An encoder has to sit on top of a motor's brake, and this piece joins the two. The motor shaft is the datum.

Below is the brake's flat top, 56 mm in diameter. Three M3 x 40 cap screws on a 48 mm circle, the first at 0°, go down through your piece and the brake into the motor; they hold all of it together. Above is the encoder body, 30 mm across, with two ears for M3 screws on a 38 mm circle at 90° and 270°. Those screws can only be reached from above. The shaft comes through at 6 mm diameter and turns at 3000 rpm.

The brake holds 1 N m, and the encoder weighs about 15 g. The air is filtered but can be damp. We build 120 a year.

The three long screws clamp the brake through this piece, so it must not creep or dish: steel, not plastic. A 3 mm disc of S235, laser cut and zinc plated, is enough.

It is 60 mm in diameter, 2 mm beyond the brake all round, which puts 3.25 mm of metal outside the 5.5 mm heads of the cap screws. These pass through 3.4 mm holes.

The encoder's screws come from above and there is no access for nuts, so the plate itself is tapped M3 at 90° and 270°. In 3 mm that gives six turns of thread, plenty for 15 g. These two holes are drilled and tapped after cutting.

The 12 mm bore leaves 3 mm round the spinning shaft, and the plate drops over it easily.

The model, in build123d:

```python
"""Encoder plate."""

import math
from build123d import *

BRAKE_D = 56
BRAKE_CIRCLE = 48
MOUNT_T = 3
ENCODER_BORE = 6
ENCODER_EARS = 38
CLEAR = {3: 3.4, 3.5: 3.8, 4: 4.5, 5: 5.5, 6: 6.6, 8: 9}  # clearance holes


def circle_of(diameter, count=4, first=45):
    return [(diameter / 2 * math.cos(math.radians(first + 360 * k / count)), diameter / 2 * math.sin(math.radians(first + 360 * k / count))) for k in range(count)]


BRAKE_SCREWS, ENCODER_SCREWS = circle_of(BRAKE_CIRCLE, 3, 0), circle_of(ENCODER_EARS, 2, 90)

with BuildPart() as plate:
    with BuildSketch():
        Circle(BRAKE_D / 2 + 2)
        Circle(ENCODER_BORE, mode=Mode.SUBTRACT)
        with Locations(*BRAKE_SCREWS):
            Circle(CLEAR[3] / 2, mode=Mode.SUBTRACT)
        with Locations(*ENCODER_SCREWS):
            Circle(3 / 2, mode=Mode.SUBTRACT)  # M3
    extrude(amount=MOUNT_T)

result = plate.part
```
